Pets and owners watch treats whirl under this cover, which also keeps paws out of a toy's store. It seats, at height 0, inside a collar with a lip of 40.3 mm radius from height 2.5 to 5.5; the lip has three equally spaced gaps, 15.5 degrees long and reaching 42.1 mm radius, and behind it detents at 41.5 mm radius hold whatever has been turned 20 degrees anticlockwise. Below, a thumb fin stands to height 9.5 at 36.5 mm radius, two spring tongues to 2 at 38.2 mm radius and a knob to 3.5 in the middle, and the toy's height limit leaves 65 mm. It may be used as a handle for the whole toy, 3.5 N, and is washed by hand; 100,000 a year.

The cover must be clear and survive knocks and washing. Copolyester gives both, and cracks less readily than acrylic or polystyrene. It is moulded in a polished tool.

The form is a half ball of about 39.7 mm radius on a short skirt that leans by 1.5 degrees, enough to release a polished face without drag marks. The rim is 80 mm across, so it has 0.3 mm of radial play in the lip. A wall of 1.5 mm leaves 38.5 mm inside at the rim, clear of the fin and, when centred, about 0.25 mm clear of the tongues, so it must not grow inward. Pushed aside in the lip, the cover may lightly touch a tongue, which does no harm. At 50.5 mm high it gives tossed treats room and stays inside the limit.

Three lugs, 14 degrees long, drop through the gaps and turn under the lip. They are 2.3 mm high, which leaves 0.2 mm below it, and reach 41.8 mm radius, so each must ride over its detent by 0.3 mm. Lifting the toy puts about 1.2 N on each. The mould is gated into a lug, where the mark is hidden.

The model, in OpenSCAD:

```openscad
// Dome, in the whole toy's coordinates: its rim, height 0 in the brief, is at z = 94.5.

$fn = 180;

DRAFT = 1.0;
DOME_R = 40;
DOME_TOP = 145;
DOME_WALL = 1.5;
DOME_Z = 94.5;
LUGS = 3;
LUG_R = 41.8;
LUG_ARC = 14;
LUG_H = 2.3;
LOCK_AT = 272;

lean = 1.5 * DRAFT;
ball = (DOME_R - (DOME_TOP - DOME_Z) * tan(lean)) / (1 / cos(lean) - tan(lean));
ARC_STEPS = 48;

function polar(r, degrees, centre = [0, 0]) = centre + r * [cos(degrees), sin(degrees)];

// From the rim up the leaning wall and over the ball to the axis.
function dome_skin(inset) = concat(
    [[DOME_R - inset, DOME_Z]],
    [for (i = [0:ARC_STEPS])
        polar(ball - inset, lean + (90 - lean) * i / ARC_STEPS, [0, DOME_TOP - ball])]
);

function reversed(points) = [for (i = [len(points) - 1:-1:0]) points[i]];

module arc_block(r0, r1, middle, arc, z0, z1) {
    rotate([0, 0, middle - arc / 2])
        rotate_extrude(angle = arc)
            translate([r0, z0])
                square([r1 - r0, z1 - z0]);
}

union() {
    rotate_extrude()
        polygon(concat(dome_skin(0), reversed(dome_skin(DOME_WALL))));

    for (k = [0:LUGS - 1])
        arc_block(DOME_R - 1, LUG_R, LOCK_AT + k * 360 / LUGS, LUG_ARC, DOME_Z, DOME_Z + LUG_H);
}
```
